A wire feeder of about 1.8 kg has to stand on a robot's elbow, on a machined pad that is too small for it. Design what goes between.

Datum is the pad's centre, X forward, Y to the far side. The pad measures 60 × 52 mm and has four M6 threads at X ±18, Y ±15. The feeder's body stands on a strip from X −55 to +23 and Y −50 to −25. Its foot has two holes for M5 × 12 screws at X −55 and −37, Y −15, with 7 mm under their heads. Its round gear head overhangs the pad, 19 mm above the feeder's base at the lowest. The rolls push wire along X with up to 200 N, 45 mm above that base. Welding spatter and quick arm moves are normal. Needed: 200 a year.

The feeder sits behind and beside the pad, so I bridge the offset with one flat plate. It is 96 × 76 mm, from X −64 to +32 and Y −50 to +26. That supports the whole base of the feeder's body and covers the pad.

Mild steel, 5 mm thick, suits both joints. The M5 screws reach 12 − 7 = 5 mm into it, the full thread. The wire's push tips the feeder with 200 × 0.045 = 9 N m, or 500 N across two screws 18 mm apart, which these threads hold easily.

Four 6.6 mm holes take M6 screws into the pad. Their heads stand 6 mm high and pass under the gear head with 13 mm to spare, so no counterbores are needed. The order is fixed: bracket first, feeder second.

The outline, with 8 mm corner radii, and the M6 clearance holes are cut by laser; the M5 holes are drilled and tapped. It is painted against spatter and rust.

The part in CadQuery (millimetres):

```python
"""Feeder bracket. The pad's centre, the brief's datum, is at X 150, Y 0 here; the plate lies on the pad at Z 0."""

import cadquery as cq

CLEAR = {3: 3.4, 4: 4.5, 5: 5.5, 6: 6.6, 8: 9, 10: 11, 12: 13.5, 16: 18}


def grid(across, along, x=0, y=0):
    return [(x + i * across / 2, y + k * along / 2) for i, k in ((1, 1), (-1, 1), (-1, -1), (1, -1))]


FEEDER_PAD_BOLTS = 6
FEEDER_PAD_SPOTS = grid(36, 30, 150)
FEEDER_AT = 134
FEEDER_PLATE = (96, 76, 5)
FEEDER_BOLTS = 5
FEEDER_SPOTS = [(-39, -15), (-21, -15)]

long, wide, thick = FEEDER_PLATE
plate = (
    cq.Workplane("XY", origin=(FEEDER_AT, -12, 0))
    .box(long, wide, thick, centered=(True, True, False))
    .edges("|Z")
    .fillet(8)
    .faces(">Z")
    .workplane(origin=(0, 0, thick))
    .pushPoints(FEEDER_PAD_SPOTS)
    .hole(CLEAR[FEEDER_PAD_BOLTS])
    .faces(">Z")
    .workplane(origin=(FEEDER_AT, 0, thick))
    .pushPoints(FEEDER_SPOTS)
    .hole(FEEDER_BOLTS)
)

result = plate
```
